- Two of these carry a satellite receiver with a built-in compass above the electronics deck of a multicopter.
- The deck is 1.5 mm sheet with 4.5 mm holes, 66 mm apart. The receiver weighs 35 g, is 14 mm high, and has two ears 3 mm thick with 4.5 mm holes at the same spacing.
- The canopy's inside is 106 mm above the deck. Leads that carry 19 A each in hover rise to about 65 mm and disturb a compass.
- The rotors shake the frame at up to 73 Hz, and at twice that as their two blades pass.
- It must come apart for repair. 800 a year.

The compass sets both height and material. It should sit above the power leads, and nothing magnetic should stand beside it. A post of 76 mm lifts the receiver about 10 mm over the highest power lead and leaves 16 mm between its top and the canopy. Aluminium doesn't disturb the compass.

Shaking decides the thickness. Two 8 mm posts have a stiffness of about 190 N/mm at their tips, so with 35 g on top, and their own mass, they would swing at well over 300 Hz on a rigid deck. But the deck isn't rigid. Its 1.5 mm sheet resists the tilting of each foot with only about 90 N m/rad, which leaves the pair under 30 N/mm at the tips and a swing at roughly 130 Hz. The passing blades reach 147 Hz, so they would set the receiver swinging, and thicker posts wouldn't help. So the deck must become 2.5 mm thick. It then resists the tilting 4.6 times as well, with about 420 N m/rad, which gives the pair about 80 N/mm at the tips and a swing at about 220 Hz. The added millimetre goes underneath, so the frame's spacers, walls and upper arm seats get 1 mm shorter. The deck's grommets must suit the thicker sheet, and the screws under the flight controller's dampers become M3 x 5. All this adds about 0.3 kg. A pillar under each post would be lighter, but it would stand in the bows of the front motor leads, which tighten when the arms fold.

I turn them from 8 mm bar of 6061. Each end has an M4 thread 10 mm deep, drilled 3 mm deeper for the tap, so one kind of short screw holds the post from below and the receiver from above. The middle stays solid. Both ends are alike, so it can't be fitted upside down.

The part in build123d (millimetres):

```python
"""GNSS post."""

from build123d import *

PITCH = {3: 0.5, 4: 0.7, 5: 0.8, 6: 1, 8: 1.25, 10: 1.5, 12: 1.75}  # ISO 261 coarse
LEAD_IN, TAP_RUNOUT = 0.5, 3
SPACER_D = 8
SPACER_TAP = 10
POST_H = 76
UP = (Align.CENTER, Align.CENTER, Align.MIN)


def round_edges(part, diameter):
    return part.edges().filter_by(GeomType.CIRCLE).filter_by(lambda e: abs(e.radius - diameter / 2) < 1e-3)


length = POST_H

with BuildPart() as piece:
    Cylinder(SPACER_D / 2, length, align=UP)
    chamfer(round_edges(piece, SPACER_D), LEAD_IN)
    with Locations((0, 0, 0), (0, 0, length)):
        Hole(4 / 2, SPACER_TAP)
        Hole((4 - PITCH[4]) / 2, SPACER_TAP + TAP_RUNOUT)

result = piece.part
```
